- A slim round bar that closes the top edge of a server bezel's air openings.
- It lies in a row of plastic seats with a common straight bore of 2.96 mm, entered from one end.
- The longest free span between seats is 86 mm.
- The frame leaves 388 mm between its stops.
- A hand may push it with 100 N anywhere, briefly; it must spring back straight.
- The plastic grows and shrinks between -20 and 60 °C, and the bar must not buckle it or rattle.
- Indoor air, handled often; black.
- 100,000 a year.

The push settles the material. On simple supports, 100 N in the middle of 86 mm gives 2,150 N·mm. A 3 mm round has a section modulus of 2.65 mm³, so it sees about 810 MPa. Mild steel would stay bent. Hard-drawn spring wire, at well over 1,400 MPa tensile, springs back after about 1.6 mm.

Wire of 3 mm is a stock size, but a thin coat of paint, 0.02 mm a side, would bring it to 3.04 mm and double its squeeze in the seats. So the wire is ordered drawn to 2.96 mm, and the bar measures 3 mm over the paint. The steel then sees about 845 MPa and bends 1.7 mm, which it still springs back from. It is straightened, cut to 387 mm, chamfered and painted black, with no other work.

In the 2.96 mm bore it is a light press fit: tight enough not to buzz, loose enough to slip when the plastic changes length. A 0.3 mm chamfer at both ends leads it through the seats, and either end can go first.

CAD program (CadQuery, mm):

```python
"""Top rail."""

import cadquery as cq

LENGTH = 444
RAIL_D = 3
RAIL_X = 28.5
RAIL_LEAD = 0.3

result = (
    cq.Workplane("XY")
    .circle(RAIL_D / 2)
    .extrude(LENGTH - 2 * RAIL_X)
    .edges("%CIRCLE")
    .chamfer(RAIL_LEAD)
)
```
